A crossed-roller bearing carries the tilting wrist of a robot, and its outer ring must be held in an aluminium housing. Datum is the bearing's outer end face.

The outer ring is 66 mm outside and 59 inside at that face. The housing's floor round it lies 0.2 below the datum and is 90 across, inside a wall. A gear hub, 55 across, turns through the middle, and the back of the gear itself, 88 across, turns 3.5 above the datum, or 0.2 more or less, as a shim under the gear sets its teeth. Nothing may touch either.

With the tilt axis upright, the wrist and its load pull on the ring with 24 kg, which we double to 0.5 kN for acceleration. Everything runs in grease. We fit one per arm and build 1,500 arms a year.

There are only 3.5 mm between the bearing and a turning gear, so the part is a flat steel ring, 3 thick, which leaves 0.5, or 0.3 with the thinnest shim. Ordinary screw heads would hit the gear. Six M3 countersunk screws on a 74 circle sit flush and carry 0.5 / 6 = 0.08 kN each.

The bore is 61.5. It covers the outer 2.25 mm of the bearing's ring and clears the hub by 3.25 all round. The outside is 82, enough to hold the countersinks and 4 short of the housing's wall.

The ring rests on the bearing and not on the floor, which is 0.2 lower, so the screws load the bearing's ring.

It is turned from C45 tube, drilled, countersunk and blackened.

The model, in FreeCAD:

```python
"""J5 clamp ring."""

import FreeCAD as App
import Part
from FreeCAD import Vector
from math import cos, radians, sin


def polar(radius, angle, about=(0, 0)):
    return about[0] + radius * cos(radians(angle)), about[1] + radius * sin(radians(angle))


def bolt_circle(d, count, first=0, about=(0, 0)):
    return [polar(d / 2, first + 360 * k / count, about) for k in range(count)]


LEAD_IN = 0.5
CLEAR = {3: 3.4, 4: 4.5, 5: 5.5, 6: 6.6, 8: 9, 10: 11, 12: 13.5, 16: 18}
WRIST = {"ring_pcd": 74, "ring": (61.5, 82)}


def spun(points):
    """A lathe profile revolved about z."""
    corners = [Vector(d / 2, 0, z) for d, z in points]
    profile = Part.Face(Part.makePolygon(corners + corners[:1]))
    return profile.revolve(Vector(0, 0, 0), Vector(0, 0, 1), 360)


def drilled(piece, top, bottom, d, points, countersink):
    """Countersunk through holes, drilled down from the top."""
    end = bottom - LEAD_IN
    cutter = spun([(0, top), (countersink, top), (d, top - (countersink - d) / 2), (d, end), (0, end)])
    return piece.cut([cutter.translated(Vector(x, y, 0)) for x, y in points])


J5_RING_SCREWS = bolt_circle(WRIST["ring_pcd"], 6, 30)

bore, outside = WRIST["ring"]
piece = spun([(bore, 0), (outside, 0), (outside, 3), (bore, 3)])
piece = drilled(piece, 3, 0, CLEAR[3], J5_RING_SCREWS, countersink=6.72)

result = piece
Part.show(result)
```
